Photo prints slide out of a cabinet door and must be caught where a guest can pick them up. For transport the catcher folds up against the door.

Datum: its pivot axis, level and 7.2 mm inside the door's outer face.
- Pivots: M4 screws from outside, through two cheeks whose inner faces are 121.6 apart. A 0.8 mm washer goes inside each cheek. Friction there holds any position.
- The door's opening is as wide as the cheeks' gap and runs from 17 below the axis to 22 above it.
- Prints are 102 x 152 mm and come down a 15° slope, short side first.
- Folded up, it must stay under a lid edge 136 above the axis.
- Lowered, it continues the slope, and something must stop it there.
- Guests' fingers touch every edge.

200 a year.

Lowered means 105° from folded: 90° to level, then the 15° of the slope. The tray is a shallow pan, 120 wide, 122 long and 8 deep, which leaves 0.8 mm for the washer at each side. A 152 mm print rests on the end wall with its tail still in the door's opening.

Two ears run from the side walls through the opening to the pivots and carry clinched M4 nuts. Their round ends are 14 mm across, which leaves 7 mm from the nut's centre to the edge; an M4 clinch nut needs 6.9, or the edge bulges and the nut holds less. Ends of 13 mm would leave only 6.5. The floor starts 11.5 mm from the axis. That distance is worked out so that its edge meets the door at exactly 105°, which makes the door the stop.

Folded up, the rim lies on the door and the end reaches 133.5 above the axis, under the lid.

A 24 mm hole near the end lets a finger pull it down or push a print up.

It is 1.2 mm DC01, laser cut, with the end bent before the sides. Its edges are tumbled before powder coating, for the fingers. That wouldn't deal with square corners, and the rim has four corners at the free end, two on the end wall and one on each side wall, just where guests reach for a print. They are cut to a 3 mm radius.

The model, in OpenSCAD:

```openscad
/* Print tray. Folded up: its outside on z = 0 and its pivots at y = 0. Two ears reach through the door; the hole is for a finger. */

$fn = 96;
eps = 0.01;

SKIN_T = 1.2;
CLINCH_HOLE = 5.4;
UPPER_W = 302;
DOOR_X = UPPER_W / 2 + SKIN_T;
TRAY_W = 120;
TRAY_L = 122;
TRAY_H = 8;
TRAY_SWING = 105;
TRAY_EYE = 14;
TRAY_NECK = 7;
TRAY_FINGER = 24;
TRAY_RIM_R = 3;
TRAY_X = 145;
TRAY_REACH = DOOR_X + TRAY_H - TRAY_X;
TRAY_HEEL = round(100 * (DOOR_X - TRAY_X - TRAY_REACH * cos(TRAY_SWING)) / sin(TRAY_SWING)) / 100;  // this edge meets the door when it is down

t = SKIN_T;
floor_l = TRAY_L - 2 * t;
eye = TRAY_EYE / 2 * sqrt(0.5);

// A wall bent square up, on an inside radius t, from a sheet that lies on z = 0. Its outside is at x = reach before the turn.
module flange(reach, length, height, t, turn = 0) {
    outer = 2 * t;
    step = 360 / $fn;
    rotate([0, 0, turn])
        rotate([90, 0, 0])
            linear_extrude(length, center = true)
                polygon([
                    [reach - outer - t, 0],
                    for (a = [0 : step : 90]) [reach - outer + outer * sin(a), outer - outer * cos(a)],
                    [reach, height],
                    [reach - t, height],
                    for (a = [90 : -step : 0]) [reach - outer + t * sin(a), outer - t * cos(a)],
                    [reach - outer - t, t]
                ]);
}

// A channel along y, open upward.
module channel(length, w, h, t) {
    translate([-(w - 4 * t) / 2, -length / 2, 0])
        cube([w - 4 * t, length, t]);
    for (turn = [0, 180])
        flange(w / 2, length, h, t, turn);
}

// What a fillet takes off a corner at the origin.
module corner(r) {
    difference() {
        translate([-r, -r]) square(r + eps);
        translate([-r, -r]) circle(r);
    }
}

module ear() {
    translate([TRAY_W / 2 - t, 0, 0])
        rotate([90, 0, 90])
            linear_extrude(t)
                difference() {
                    union() {
                        polygon([
                            [TRAY_HEEL, 2 * t],
                            [TRAY_HEEL + TRAY_NECK, TRAY_H],
                            [eye, TRAY_REACH + eye],
                            [-eye, TRAY_REACH - eye]
                        ]);
                        translate([0, TRAY_REACH]) circle(d = TRAY_EYE);
                    }
                    translate([0, TRAY_REACH]) circle(d = CLINCH_HOLE);
                }
}

difference() {
    union() {
        translate([0, TRAY_HEEL + floor_l / 2, 0])
            channel(floor_l, TRAY_W, TRAY_H, t);
        flange(TRAY_HEEL + TRAY_L, TRAY_W - 4 * t, TRAY_H, t, 90);
        for (side = [0, 1])
            mirror([side, 0, 0]) ear();
    }

    // the rim's corners at the free end, for guests' fingers
    translate([0, TRAY_HEEL + floor_l, TRAY_H])
        rotate([90, 0, 90])
            linear_extrude(TRAY_W + 2 * eps, center = true)
                corner(TRAY_RIM_R);
    for (side = [0, 1])
        mirror([side, 0, 0])
            translate([TRAY_W / 2 - 2 * t, TRAY_HEEL + TRAY_L + eps, TRAY_H])
                rotate([90, 0, 0])
                    linear_extrude(2 * t)
                        corner(TRAY_RIM_R);

    translate([0, TRAY_HEEL + TRAY_L - TRAY_FINGER, -eps])
        cylinder(d = TRAY_FINGER, h = t + 2 * eps);
}
```
